An air cylinder of 50 mm bore with a 20 mm rod takes part of a ram's weight, at 6 bar. Its rod hangs down beside the ram, with its axis 78.8 mm in front of the ram's flat steel face, and ends in an M16 x 1.5 thread under a shoulder 32 mm across. We need the link between rod and ram. It takes the rod's upward pull through two thin nuts below it. The cylinder is fitted last and comes in from the front, with its rod already out, and must come out again the same way. The pull is steady and the ram cycles all day. We make 40 a year.

With air on the rod's side of the piston the pull is 0.6 x π/4 x (50² - 20²) = 990 N. A flat tongue of mild steel carries that, laser-cut from 20 mm plate and welded to the ram's face.

The cylinder comes from the front, so the rod's hole is a slot, 17.5 mm wide and open at the front edge. The threaded end slides in sideways, then the rod's shoulder clamps from above and the nuts from below. The slot also takes up errors in depth toward the front.

The tongue is 60 mm wide, which leaves 21 mm of steel on each side of the slot, and it ends 25 mm in front of the rod's axis with rounded corners. At the weld the bending moment is 990 N x 78.8 mm = 78 N m, and 60 x 20 mm of section sees about 20 MPa. That is low enough for a weld that is loaded all day.

The model, in CadQuery:

```python
"""Rod bracket.

The rod's axis is x = y = 0, and the ram's face lies behind it at y = 78.8; z = 0 is the underside, where the nuts bear.
"""

import cadquery as cq

FLANGE = 20
PLATE = 25
MILLED, GRIND = 5, 0.4  # come off the seats of the guide rails; nothing comes off this bracket
LAND = 1.5  # milled out of the welded saddle where a guide block sits
CLEAR = {3: 3.4, 4: 4.5, 5: 5.5, 6: 6.6, 8: 9, 10: 11, 12: 13.5, 16: 17.5, 20: 22}
Y_BLOCK_H = 42
Z_BLOCK_H = 45
BOOM_D = 300
BOOM_FACE = -BOOM_D / 2
SEAT_STOCK = 20
SEAT = SEAT_STOCK - MILLED - GRIND
RAM = 200
SADDLE_BACK = BOOM_FACE - SEAT - Y_BLOCK_H + LAND
SADDLE_FACE = SADDLE_BACK - PLATE
Z_SEAT_Y = SADDLE_FACE + LAND - Z_BLOCK_H
RAM_BACK = Z_SEAT_Y - SEAT
RAM_FRONT = RAM_BACK - RAM
CYLINDER_AT = (435, -567)

slot = (
    cq.Workplane("XY")
    .center(0, -20)
    .slot2D(40 + CLEAR[16], CLEAR[16], 90)
    .extrude(FLANGE)
)

bracket = (
    cq.Workplane("XY", origin=(0, -25, 0))
    .box(60, RAM_FRONT - CYLINDER_AT[1] + 25, FLANGE, centered=(True, False, False))
    .edges("|Z and <Y")
    .fillet(10)
    .cut(slot)
)

result = bracket
```
